If the main spring of an overhead tool balancer breaks, a small pin on its rope drum springs outward and must hit a fixed stop, so that the tool falls only a short way. Design that fixed stop. Radii are from the drum's axis.
- The casing has four lugs, each with a radial 12 mm hole from its outer face at radius 114.25 to the inner wall at 98.5. The lugs are 21 mm wide.
- An M6 tapped hole crosses each 12 mm hole at radius 106, parallel to the drum's axis.
- The drum's pin ends at radius 91.5 in normal running and at 96 after a break. It must pass freely in the first case and be caught in the second.
- Blow: 4.5 kN sideways on the tip, estimated.
- The stops go in from outside, after the drum is in and its spring wound.
- Nothing may stand beyond radius 120.
- Indoors, damp air.
- 16,000 a year, four in each balancer.

The tip's position decides whether the stop works. I put it at radius 93, which clears the running pin by 1.5 mm and catches the released one over 3 mm. A head 18 mm across lands on the lug and fixes that depth, so the stop can't slide into the drum.

The shank is 11.9 mm for the 12 mm hole. The blow lands about 4 mm inside the casing wall: 4,500 N x 4 mm / 165 mm³ = 109 N/mm², low for a heat-treated bolt steel.

A groove 5.9 mm wide and 0.5 mm deep lies under the M6 hole. A set screw enters it and holds the stop against falling out, yet the stop can be taken out for service. The groove is shallow enough to roll.

At 16,000 a year a headed pin pays: the head is upset from wire of the shank's size, where turning would cut an 18 mm bar down to 11.9. The steel is 23MnB4, hardened after heading and zinc-plated against damp.

The part in FreeCAD (millimetres):

```python
"""Stop pin. z = 0 is the underside of the head, at radius 114.25 from the drum's axis; z points outward."""

import FreeCAD as App
import Part
from FreeCAD import Vector

RUN = 0.05  # play on each side of the shank in its hole, taken off the shank's radius
LUG_R = 114.5
BOLT_R = 106
STOP_D = 12
STOP_TIP_R = 93
STOP_SEAT_R = LUG_R - 0.25


def turned(profile):
    """A solid about z from corners (r, z)."""
    points = [Vector(r, 0, z) for r, z in profile]
    face = Part.Face(Part.makePolygon(points + points[:1]))
    return face.revolve(Vector(0, 0, 0), Vector(0, 0, 1), 360)


STOP_PIN = [(0, STOP_TIP_R - STOP_SEAT_R), (STOP_D / 2 - 0.5, STOP_TIP_R - STOP_SEAT_R), (STOP_D / 2 - RUN, STOP_TIP_R - STOP_SEAT_R + 0.5),
            (STOP_D / 2 - RUN, 0), (9, 0), (9, 3), (8.5, 3.5), (0, 3.5)]
STOP_GROOVE_D, STOP_GROOVE_W = 10.9, 5.9  # the set screw's seat
STOP_GROOVE_Z = BOLT_R - STOP_SEAT_R - STOP_GROOVE_W / 2


def ring(bore, d, h):
    return turned([(bore / 2, 0), (d / 2, 0), (d / 2, h), (bore / 2, h)])


pin = turned(STOP_PIN)
groove = ring(STOP_GROOVE_D, STOP_D + 1, STOP_GROOVE_W)
pin = pin.cut(groove.translated(Vector(0, 0, STOP_GROOVE_Z)))

result = pin
Part.show(result)
```
